Steel levelling screws carry an anodised aluminium platform. Their tips turn under load and would dig into it, so each needs a seat that takes the wear, spreads the load and keeps the tip from wandering.

On the screw's axis, measured from the platform's underside:
- The platform has a recess 14 mm in diameter, 1 mm deep.
- The screw's tip is 7.9 mm in diameter and ends 2 mm below the underside. Its thread, 10 mm across, begins 7 mm below and may come no nearer to the seat than 3 mm.
- An M4 screw runs up through the tip into the platform and pulls the two together.
- At one of the three places a 1 mm sheet lies against the underside, with a 15 mm hole around the seat.

A cassette set down hard adds 60 N. Wiped with diluted isopropanol. Three per unit, 450 a year.

Steel should turn on steel here, so the seat is turned from stainless 303, with rim, cup and hole cut in one chucking.

Its outside is 13.9 mm. That drops into the 14 mm recess and passes the 15 mm hole in the sheet with about half a millimetre all round. Against the platform it bears on more than four times the area of the screw's tip, so the aluminium is pressed that much less.

The floor is 3 mm thick, from the bottom of the recess to the tip. Below it the rim forms a cup 8 mm wide and 1.5 mm deep, which holds the 7.9 mm tip with 0.1 mm of play. The rim ends 3.5 mm below the platform, leaving 3.5 mm to the start of the thread. A 4.5 mm hole lets the M4 screw through.

CAD program (FreeCAD, mm):

```python
"""Levelling seat."""

import FreeCAD as App
import Part
from FreeCAD import Vector

CLEARANCE = {3: 3.4, 4: 4.5, 5: 5.5, 6: 6.6}
small_break = 0.3
slip = 0.1
level_point_d = 8
seat_d, seat_h, seat_floor, seat_recess = 14, 3.5, 2, 1
pull_screw_m = 4


def rod(diameter, z0, z1):
    return Part.makeCylinder(diameter / 2, z1 - z0, Vector(0, 0, z0))


def make_levelling_seat():
    """A cup under the platform for the tip of a levelling screw."""
    seat = rod(seat_d - slip, -seat_h, seat_recess)
    rims = [e for e in seat.Edges if isinstance(e.Curve, Part.Circle)]
    seat = seat.makeChamfer(small_break, rims)
    seat = seat.cut(rod(level_point_d, -seat_h, -seat_floor))
    return seat.cut(rod(CLEARANCE[pull_screw_m], -seat_h, seat_recess))


result = make_levelling_seat()
Part.show(result)
```
